Suction housing for a robot's two cleaning rollers, hinged to follow the floor. Datum: robot centre on the floor, X forward, Y left, Z up, mm.
- Rollers: 30 diameter, axes at X 0 and 31, Z 15, Y −93 to 76.5. Their far bearings sit in a 5 mm carrier that drops in from below, Y −98.3 to −93.3.
- A drive plate closes the end at Y 85, with 2.9 screws at X −15 and 44, Z 37.5.
- Hinge: slots for 5 mm journals at X 82, Z 34, Y ±50 to ±53. It swings 7° up and 2.3° down.
- A cam lifts it at X 66, Y 68, Z 38.3 with 16.5 N.
- Air leaves into the bin's opening, X −15.5 to 13, Y ±25.5, from Z 47.5 up, through a foam wiper. The wiper is 4 thick from Z 47.5, and its own opening is X −11.9 to 7.9, Y ±21.9.
- A guard's four hooks catch 7.5 above the lower edge, at Y ±78.
- The battery box starts at X 52, within Y ±42.
- Suction up to 20 kPa. 300,000 a year.

ABS, injection moulded, open below and at the drive end. The hood is a 2 mm shell that leaves about 2 mm round the rollers, so air is drawn in close to them. If the mouth blocks, 20 kPa on a 65 mm wide roof gives 0.02 × 65²/(2 × 2²) = 11 MPa, which ABS carries.

A chimney, 20 × 44 mm outside with 1.6 mm walls, rises to Z 54 into the bin's opening. It is smaller than that opening all round, so the hood can tilt in it. The wiper has to close the gap, and with the opening given in the brief it does not: draft leaves the chimney about 19.5 × 43.5 mm at the wiper, whose opening is 19.8 × 43.8 mm, and at 2.3° down the slit in front grows to about 0.8 mm. A wider chimney would fill it, but at 7° up its front edge would come within about 1 mm of the bin's opening, where this one keeps about 2 mm. So the wiper's designer is asked to reduce its opening to 17 × 41 mm, X −10.5 to 6.5 and Y ±20.5. The chimney then presses about 1.2 mm into the foam all round at working height. The least is about 0.5 mm in front at 2.3° down, and 0.4 mm behind, at the wiper's lower edge, at 7° up, so it bears through the whole swing.

The battery box is in the way of a central hinge. Two thin arms pass either side of it and end in the 5 mm journals. A third rib forms the shelf over the cam. All three lean 3° on their sides, because the mould's halves shut along them.

Four low ledges, 10 mm wide and 0.7 mm proud, hold the guard's hooks. Two bosses at the open end take the plate's screws.

The model, in FreeCAD:

```python
"""Roller hood. The suction hood, with its chimney, hinge arms, and the shelf that the lift cam pushes."""

import FreeCAD as App
import Part
from FreeCAD import Vector
from math import degrees, pi, radians, tan

WALL = 2
DRAFT = 0.6
SHUT_OFF = 3  # the lean of an edge along which a mould's halves shut on each other
PILOT = {2.2: 1.75, 2.9: 2.3, 3.5: 2.8}
BOSS = {2.2: 4.8, 2.9: 6.2, 3.5: 7.4}
SERVO_GEAR_Z, SERVO_GEAR_H = 2.4, 4.5
HOOD_REAR, HOOD_FRONT, HOOD_Z, HOOD_TOP, HOOD_END, HOOD_OPEN, HOOD_R = -19, 50, 4.5, 34, -101, 85, 9
HINGE_X = 82
HINGE_Z = 34
HINGE_D = 5
HINGE_Y = 50
CHIMNEY, CHIMNEY_TOP = (-12, 8, -22, 22), 54
DECK_SCREWS = [(-15, 37.5), (44, 37.5)]
HOOK_YS, HOOK_W, LEDGE_Z, LEDGE = (-78, 78), 10, 12, 0.7
CAM_X = 66
CAM_Z = 32
CAM_D = 14
CAM_THROW = 1.3
CAM_SERVO_Y = 72
CAM_RISE = 2


def rect(box, z, r=0):
    """A rectangular wire at height z, with its corners rounded by r."""
    x0, x1, y0, y1 = box
    if not r:
        return Part.makePolygon([Vector(x, y, z) for x, y in ((x0, y0), (x1, y0), (x1, y1), (x0, y1), (x0, y0))])
    centres = [(x1 - r, y1 - r), (x0 + r, y1 - r), (x0 + r, y0 + r), (x1 - r, y0 + r)]
    arcs = [Part.ArcOfCircle(Part.Circle(Vector(x, y, z), Vector(0, 0, 1), r), i * pi / 2, (i + 1) * pi / 2) for i, (x, y) in enumerate(centres)]
    edges = []
    for i, arc in enumerate(arcs):
        edges += [arc.toShape(), Part.LineSegment(arc.EndPoint, arcs[(i + 1) % 4].StartPoint).toShape()]
    return Part.Wire(edges)


def grown(box, by):
    x0, x1, y0, y1 = box
    return x0 - by, x1 + by, y0 - by, y1 + by


def taper(length, draft=DRAFT):
    """What one wall loses to draft over that length."""
    return length * tan(radians(draft))


def pad(box, z0, z1, draft=DRAFT, r=0):
    """A block from height z0 up to z1 that narrows by the draft on its way; r rounds its upright corners."""
    loss = taper(z1 - z0, draft)
    return Part.makeLoft([rect(box, z0, r), rect(grown(box, -loss), z1, r - loss if r else 0)], True, True)


def side_pad(points, y0, y1, through=None):
    """Extrudes a profile in x and z from y0 to y1; an arc through the given point can close it."""
    corners = [Vector(x, y0, z) for x, z in points]
    if through:
        arc = Part.Arc(corners[-1], Vector(through[0], y0, through[1]), corners[0])
        wire = Part.Wire(Part.makePolygon(corners).Edges + [arc.toShape()])
    else:
        wire = Part.makePolygon(corners + corners[:1])
    return Part.Face(wire).extrude(Vector(0, y1 - y0, 0))


def hood_section(inset, bottom):
    lean = taper(HOOD_TOP - bottom)
    x0, x1, top, r = HOOD_REAR + inset, HOOD_FRONT - inset, HOOD_TOP - inset, HOOD_R - inset
    solid = side_pad([(x0, bottom), (x1, bottom), (x1 - lean, top), (x0 + lean, top)], HOOD_OPEN, HOOD_END)
    length = HOOD_OPEN - HOOD_END
    return solid.makeFillet(r, [e for e in solid.Edges if abs(e.Length - length) < 0.01 and e.CenterOfMass.z > top - 0.01])


CAM_Y = CAM_SERVO_Y - SERVO_GEAR_Z - SERVO_GEAR_H / 2
SHELF_Z = CAM_Z + CAM_D / 2 + CAM_THROW - CAM_RISE
HOOD_ARMS = [grown((HOOD_FRONT - 12, HINGE_X + 4.5, *sorted((side * (HINGE_Y - 3), side * (HINGE_Y - 0.25)))), taper(HINGE_Z - HOOD_Z, SHUT_OFF)) for side in (1, -1)]
HOOD_SHELF = grown((HOOD_FRONT - 12, CAM_X + 3.7, CAM_Y - 0.75, CAM_Y + 2.25), taper(SHELF_Z - HOOD_Z, SHUT_OFF))


def hood_rib(profile, plan):
    """A rib on the hood's front wall: its profile in x and z, within a plan that narrows upward."""
    root = side_pad([(HOOD_FRONT - 1, HOOD_Z), (HOOD_FRONT + 0.2, HOOD_Z), (HOOD_FRONT + 0.8, HOOD_TOP - 8), (HOOD_FRONT - 1, HOOD_TOP - 8)], HOOD_OPEN, HOOD_END)
    return profile.fuse(root).removeSplitter().common(pad(plan, HOOD_Z, CHIMNEY_TOP, SHUT_OFF))


def hood_room():
    return hood_section(WALL, HOOD_Z).common(pad((-50, 100, HOOD_END + WALL, 150), HOOD_Z, HOOD_TOP))


hood = hood_section(0, HOOD_Z).common(pad((-50, 100, HOOD_END, 150), HOOD_Z, HOOD_TOP))
for y in HOOK_YS:
    hood = hood.fuse(pad((HOOD_REAR - LEDGE, HOOD_FRONT + LEDGE, y - HOOK_W / 2, y + HOOK_W / 2), HOOD_Z, LEDGE_Z))
hood = hood.fuse(pad(CHIMNEY, HOOD_TOP - 8, CHIMNEY_TOP, r=4))
for x, z in DECK_SCREWS:
    r = BOSS[2.9] / 2
    boss = [(x - r, z), (x - 3.2, HOOD_TOP - 7), (x + 3.2, HOOD_TOP - 7), (x + r, z)]
    hood = hood.fuse(side_pad(boss, HOOD_OPEN, HOOD_OPEN - 11, (x, z + r)))

# the round end of the arm runs on to where it meets the sloping top edge
run, drop = HINGE_X - (HOOD_FRONT - 9), HINGE_Z + 4 - (HOOD_TOP + 2)
k = 8 * drop / (run**2 + drop**2)
arm = [(HINGE_X - k * run, HINGE_Z + 4 - k * drop), (HOOD_FRONT - 9, HOOD_TOP + 2), (HOOD_FRONT - 10, HOOD_TOP - 6), (HOOD_FRONT - 1, HOOD_TOP - 10), (HINGE_X, HINGE_Z - 4)]
for side, plan in zip((1, -1), HOOD_ARMS):
    hood = hood.fuse(hood_rib(side_pad(arm, HOOD_OPEN, HOOD_END, (HINGE_X + 4, HINGE_Z)), plan))
    hood = hood.fuse(Part.makeCylinder(HINGE_D / 2, 5, Vector(HINGE_X, side * (HINGE_Y - 1), HINGE_Z), Vector(0, side, 0)))
shelf = [(HOOD_FRONT - 11, HOOD_TOP - 4), (HOOD_FRONT - 1, HOOD_TOP - 10), (HOOD_FRONT + 5, SHELF_Z), (CAM_X + 3.5, SHELF_Z), (CAM_X + 3.4, SHELF_Z + 5), (HOOD_FRONT - 7, SHELF_Z + 5)]
hood = hood.fuse(hood_rib(side_pad(shelf, HOOD_OPEN, HOOD_END), HOOD_SHELF)).removeSplitter()
hood = hood.cut(hood_room())
hood = hood.cut(pad(grown(CHIMNEY, -1.6), HOOD_TOP - 8, CHIMNEY_TOP, r=2.4))
for x, z in DECK_SCREWS:
    hood = hood.cut(Part.makeCylinder(PILOT[2.9] / 2, 9, Vector(x, HOOD_OPEN, z), Vector(0, -1, 0)))

result = hood.removeSplitter()
Part.show(result)
```
